Inside a drone's battery case, a block of 24 cells sits in two plastic holders. Something has to fill the space between each holder and the case, above and below, so that the block neither rattles nor rubs through.

Each holder's edge is a flat strip, 7 mm wide and 188 long. The case's flat wall lies 1 mm from it. Ribs in the case already stop the block lengthwise.

The block weighs 1.74 kg, and a hard landing presses it down with 3 times its weight, shared by two strips. The case is welded shut, so nothing can be adjusted later. We build 400 packs a year with four of these in each, hence 1,600.

The gap is only 1 mm and varies with two mouldings and a holder, so a soft filler does better than a fitted one. Foam sheet 1.5 thick is squeezed by a third, and goes on pressing if the gap comes out a little large.

The strip is as wide as the holder's edge, 7 mm, and 184 long. It therefore ends 2 mm short at each end and stays clear of the ribs' corners.

A landing presses with 1.74 x 9.81 x 3 = 51 N over 2 x 7 x 184 mm², about 20 kPa. The foam's grade should be chosen to take that with little further travel.

The outline is plain with 1 mm corners, so it is laser-cut from sheet and needs no die. One shape serves all four places in a pack.

The part in CadQuery (millimetres):

```python
"""Cell pad. A strip under one of the cells' holders."""

import cadquery as cq

CELL_PITCH = 22
CELL_Y = -78
HOLDER_W = 7
FOAM_T = 1.5

CELL_END_Y = CELL_Y + 8.5 * CELL_PITCH + 1

y0, y1 = CELL_Y + 2, CELL_END_Y - 2

pad = (
    cq.Workplane("XY")
    .center(0, (y0 + y1) / 2)
    .rect(HOLDER_W, y1 - y0)
    .extrude(FOAM_T)
    .edges("|Z")
    .fillet(1)
)

result = pad
```
